A robot's cables run up the outside of its link in a round conduit. Halfway along, the conduit must be held so that its bends on both sides move without dragging it along. Design one piece that serves as both halves of the holder.

- Conduit: 33 mm across, parallel to the link, its centre 25 mm above a flat pad
- Pad: 77 × 69 mm, the long side along the conduit, with four M5 threads at 62 × 54 mm
- An earth lead for welding gear ends here on an M5 screw that reaches 7.8 mm deep; it needs metal contact and must not touch the conduit
- Constant flexing on both sides; spatter
- Two to a robot, 1200 a year

The conduit's centre is to lie 25 mm up, so a block 25 mm high ends exactly at mid-conduit. A second one turned over completes the circle, and one part number does both jobs.

The block is sawn from 6061-T6 flat bar, 76 × 68 × 25 mm, and milled. Metal is needed for the earth lead, and it stands spatter.

A half-round bed of 33 mm runs along the whole 76 mm, to hold the conduit over a good length. Four 5.5 mm holes match the pad. They leave 7.75 mm of metal beside the bed. M5 × 60 screws pass through both blocks and reach 10 mm into the link.

The bed is 16 mm deep, 0.5 mm less than its radius. At the full 16.5 mm the pair would close to 33 mm, the conduit's own size, and the conduit could be dragged through. This way the pair presses it to 32 mm, and its centre stays 25 mm up. The flexing conduit would chafe on sharp edges, so the bed's edges at both ends of the block are rounded to a 3 mm radius.

The M5 earth thread is in the flat back, between two screw holes. Under the bed the block is 9 mm thick, so the screw ends 1.2 mm short of the conduit.

The part in FreeCAD (millimetres):

```python
"""Conduit clamp."""

import FreeCAD as App
import Part
from FreeCAD import Vector

CLEAR = {3: 3.4, 4: 4.5, 5: 5.5, 6: 6.6, 8: 9, 10: 11, 12: 14}
CONDUIT = 33
CLAMP, CLAMP_HOLES = (76, 68, 25), (62, 54)
CLAMP_SQUEEZE, CLAMP_EDGE = 0.5, 3  # how far each block presses the conduit in, and the radius at both ends of its bed


def corners(w, h):
    return [(i * w / 2, j * h / 2) for i, j in ((1, 1), (-1, 1), (-1, -1), (1, -1))]


CLAMP_BAR = (-CLAMP[0] / 2, CLAMP[0] / 2, *CLAMP[1:])

x0, x1, width, height = CLAMP_BAR
part = Part.makeBox(x1 - x0, width, height, Vector(x0, -width / 2, 0))
part = part.makeFillet(1, [e for e in part.Edges if e.BoundBox.XLength > x1])

# conduit bed
cuts = [Part.makeCylinder(CONDUIT / 2, x1 - x0 + 2, Vector(x0 - 1, 0, height + CLAMP_SQUEEZE), Vector(1, 0, 0))]
# screw holes
cuts += [Part.makeCylinder(CLEAR[5] / 2, height + 0.5, Vector(x, y, 0)) for x, y in corners(*CLAMP_HOLES)]
# earth screw, open into the bed
cuts.append(Part.makeCylinder(5 / 2, 10.5, Vector(-CLAMP_HOLES[0] / 2, 0, 0)))
part = part.cut(cuts)

bed_ends = [e for e in part.Edges
            if abs(e.CenterOfMass.x) > x1 - 1 and abs(e.CenterOfMass.y) < 1 < e.CenterOfMass.z]
part = part.makeFillet(CLAMP_EDGE, bed_ends)  # the ends of the bed, where the conduit flexes

result = part
Part.show(result)
```
